If the controller fails, a robot joint must be stopped by metal. This piece sits on the joint's reducer and strikes a pin on the other link, from either side.

Datum: the joint's axis and the outer face of the reducer's flange. The flange is 190 mm in diameter, and a 160 mm body stands up through it. On a 175 mm circle it offers three M8 screw positions at 0° and ±22.5°, and two reamed 8 mm holes, 12 mm deep, at ±11.25°. Neighbouring screw heads begin at ±40°.

The pin stands at a radius of 110 mm. Its rubber sleeve is 20 mm across and lies 6 to 21 mm above the face; a wider collar follows. Contact must come 9° to 10° from the pin's centre. The drive pushes with 9.4 kN, and in a crash the pin bends at 34 kN. We need 900 a year.

The 34 kN crash sizes everything. Dowels in the two reamed holes take it, because screws in clearance holes would slip first. The holes are 34 mm apart, and the force passes 24 mm outside them. Each dowel carries √(17² + (34 × 24 / 34)²) ≈ 29 kN. Over 12 mm of an 8 mm dowel that presses with about 310 MPa.

The striking nose is 16 mm wide and stands clear of a 98 mm outer radius. Its root bends at 34,000 × 12 / (20 × 16² / 6) ≈ 480 MPa. Mild steel would yield at both places, so I use 42CrMo4 bought tempered to 30 HRC. It is laser-cut, and the dowel holes are then reamed in one set-up.

The 20 mm thickness stops 1 mm short of the collar and covers 14 mm of the sleeve. Half the nose plus the sleeve's radius is 18 mm, which at 110 mm gives contact at 9.4°. The segment spans ±28.5°, between the neighbouring screw heads.

The model, in FreeCAD:

```python
"""Stop plate."""

import math
import FreeCAD as App
import Part
from FreeCAD import Vector

SLIP = 0.03  # a dowel's hole in the plate is drawn this much wider than the dowel
CLEAR = {3: 3.4, 4: 4.5, 5: 5.5, 6: 6.6, 8: 9, 16: 17.5}
RV_LARGE = dict(body=160, pcd=175, screw=8, stop_screws=3)
CASE_STEP = 22.5
STOP_LARGE = dict(pin_r=110, nose=16, t=20, plate_r=98, dowel=dict(d=8, r=87.5, angle=11.25))
STOP_HALF = 28.5  # degrees that a plate reaches each way


def polar(r, angle):
    return Vector(r * math.cos(math.radians(angle)), r * math.sin(math.radians(angle)), 0)


def stop_holes(rv, angle=0):
    return [polar(rv["pcd"] / 2, angle + (k - (rv["stop_screws"] - 1) / 2) * CASE_STEP) for k in range(rv["stop_screws"])]


def stop_dowels(stop, angle=0):
    dowel = stop["dowel"]
    return [polar(dowel["r"], angle + side * dowel["angle"]) for side in (-1, 1)]


rv = RV_LARGE
stop = STOP_LARGE
t = stop["t"]
Z = Vector(0, 0, 1)

plate = Part.makeCylinder(stop["plate_r"], t, Vector(0, 0, 0), Z, 2 * STOP_HALF)
plate.rotate(Vector(0, 0, 0), Z, -STOP_HALF)
nose = Part.makeBox(stop["pin_r"] + 8, stop["nose"], t, Vector(0, -stop["nose"] / 2, 0))
body = Part.makeCylinder(rv["body"] / 2 + 0.3, t + 2, Vector(0, 0, -1))
body.rotate(Vector(0, 0, 0), Z, 180)  # keeps the seam clear of the plate
plate = plate.fuse(nose).cut(body).removeSplitter()

# upright edges outside the screw circle
corners = [
    e for e in plate.Edges
    if abs(e.CenterOfMass.z - t / 2) < 1e-4
    and math.hypot(e.CenterOfMass.x, e.CenterOfMass.y) > rv["pcd"] / 2
]
plate = plate.makeFillet(2, corners)

holes = [Part.makeCylinder(CLEAR[rv["screw"]] / 2, t + 2, p - Z) for p in stop_holes(rv)]
holes += [Part.makeCylinder((stop["dowel"]["d"] + SLIP) / 2, t + 2, p - Z) for p in stop_dowels(stop)]
for hole in holes:
    plate = plate.cut(hole)

result = plate
Part.show(result)
```
